- Fixed axle for a bevel pinion and spur wheel in a robot's wrist.
- Datum: the floor of the gear room in the aluminium wrist body, with a reamed 10 mm hole through its 5.5 mm wall.
- Opposite, 21.5 mm away, a 6 mm steel cover has a reamed 10 mm hole. The cover must lift off and leave the axle in the body.
- The gears turn on a needle bearing, 12 x 18 x 16, which has no inner ring. A 1 mm thrust washer with a 12.1 mm bore lies at each end.
- Radial load up to 2 kN, all tooth forces added; about 130 rpm at most, often swinging to and fro.
- Soft grease. 400 a year.

With no inner ring, the needles run on the axle itself. That decides the material: 100Cr6, turned, hardened through and ground.

The middle is 12 mm in diameter and 21.5 mm long, the full distance between body and cover. Its two shoulders lie against them, so the axle can't wander. The ends are 10 mm. The one in the body is 0.02 mm oversize and pressed in; the one in the cover is 0.01 mm under size, so the cover slides off and the axle stays. They are 5 mm and 5.5 mm long, so each stops half a millimetre short of its hole's far end.

Strength is ample. Held at both ends, with 2 kN taken at the middle, the bending moment is 1,000 x 10.75 = 10.8 N m. On a 12 mm section that is 63 MPa.

CAD program (FreeCAD, mm):

```python
"""Gear pin. Its z runs along the axle from the body to the cover; the gear room's floor, the datum, lies at z = 32.5, and the cover's inner face at z = 54."""

import FreeCAD as App
import Part
from FreeCAD import Vector
from math import dist

LEAD_IN = 0.5
GRIP = 0.02  # a press fit's interference
CHEEK_Y = 54
GAP_FAR = 27
GEAR_COVER_T = 6
PIN_D = 12
PIN_END = 10
BEVEL_ROOM = 21.5


def profile(*points):
    """Half a section about the z axis, from (r, z) or (r, z, chamfer)."""
    corners = [Vector(r, 0, z) for r, z in chamfered(points)]
    return Part.Face(Part.makePolygon(corners + corners[:1]))


def chamfered(points):
    out = []
    for a, p, b in zip(points[-1:] + points, points, points[1:] + points):
        out += [tuple(p[k] + (q[k] - p[k]) * p[2] / dist(p[:2], q[:2]) for k in (0, 1)) for q in (a, b)] if len(p) > 2 else [p]
    return out


C = LEAD_IN
PIN_SIZES, PIN_STEPS = (PIN_END + GRIP, PIN_D, PIN_END - 0.01), (GAP_FAR + 0.5, CHEEK_Y - BEVEL_ROOM, CHEEK_Y, CHEEK_Y + GEAR_COVER_T - 0.5)
GEAR_PIN = [(0, PIN_STEPS[0]), (PIN_SIZES[0] / 2, PIN_STEPS[0], C), (PIN_SIZES[0] / 2, PIN_STEPS[1]), (PIN_D / 2, PIN_STEPS[1]),
            (PIN_D / 2, PIN_STEPS[2], 0.3), (PIN_SIZES[2] / 2, PIN_STEPS[2]), (PIN_SIZES[2] / 2, PIN_STEPS[3], C), (0, PIN_STEPS[3])]

result = profile(*GEAR_PIN).revolve(Vector(0, 0, 0), Vector(0, 0, 1), 360)
Part.show(result)
```
